Behind a vehicle's foam bumper goes a stiff backing that carries it and works its switches. Yearly need: 300. Sizes are from the vehicle's centre plane and the floor.

The foam's back is 354 wide and spans heights 48 to 118. The backing is glued into it, flush, and at least 7 mm of foam must remain all round; up to 14 mm of depth is free.

Two guide rods meet its rear face at x ±120, height 90, each clamped by an M6 screw that reaches 9 mm past that face. Switch plungers touch it at x ±53, height 90. After 18 mm of travel it strikes two fixed bushes, also at x ±120. Allow 5 kN from a knock in the middle.

The knock is the sizing case. Between stops 240 mm apart, 5 kN in the middle bends the backing with 5,000 × 0.24/4 = 300 N m.

The foam's margins allow a plate 334 x 54, which leaves 10 mm at the ends and 8 at the edges for foam and glue. At 10 mm thick its section is 900 mm³ and the stress 333 MPa. At 8 mm it would be 521 MPa, which even S355 does not bear. So it is 10 mm of S355.

The same thickness takes the rods' screws in two tapped M6 holes, with no nuts in the foam. A flat rear face serves the plungers and stops as it is. The outline is laser cut with 6 mm corners, and the plate is zinc plated.

The model, in FreeCAD:

```python
"""Bumper plate, lying on its rear face: x from the centre plane, y the height from the floor, z forward."""

import FreeCAD as App
import Part
from FreeCAD import Vector

SIDES = (-1, 1)  # left, right
BUMPER_HALF = 177
BUMPER_Z = (48, 118)
BUMPER_T = 10
BUMPER_RIM = (10, 8)  # the plate lies flush in the foam's back, so far from its ends and edges
ROD_X = 120
ROD_Z = 90


def patch(x0, x1, y0, y1, height, radius):
    """A plate between two x and two y, its upright edges rounded."""
    box = Part.makeBox(x1 - x0, y1 - y0, height, Vector(x0, y0, 0))
    upright = [e for e in box.Edges if e.BoundBox.ZLength > height / 2]
    return box.makeFillet(radius, upright)


def holes(shape, d, places, depth):
    return shape.cut([Part.makeCylinder(d / 2, depth + 2, Vector(x, y, -1)) for x, y in places])


BUMPER_PLATE = (BUMPER_RIM[0] - BUMPER_HALF, BUMPER_HALF - BUMPER_RIM[0], BUMPER_Z[0] + BUMPER_RIM[1], BUMPER_Z[1] - BUMPER_RIM[1])

plate = patch(*BUMPER_PLATE, BUMPER_T, 6)
plate = holes(plate, 6, [(s * ROD_X, ROD_Z) for s in SIDES], BUMPER_T)

result = plate
Part.show(result)
```
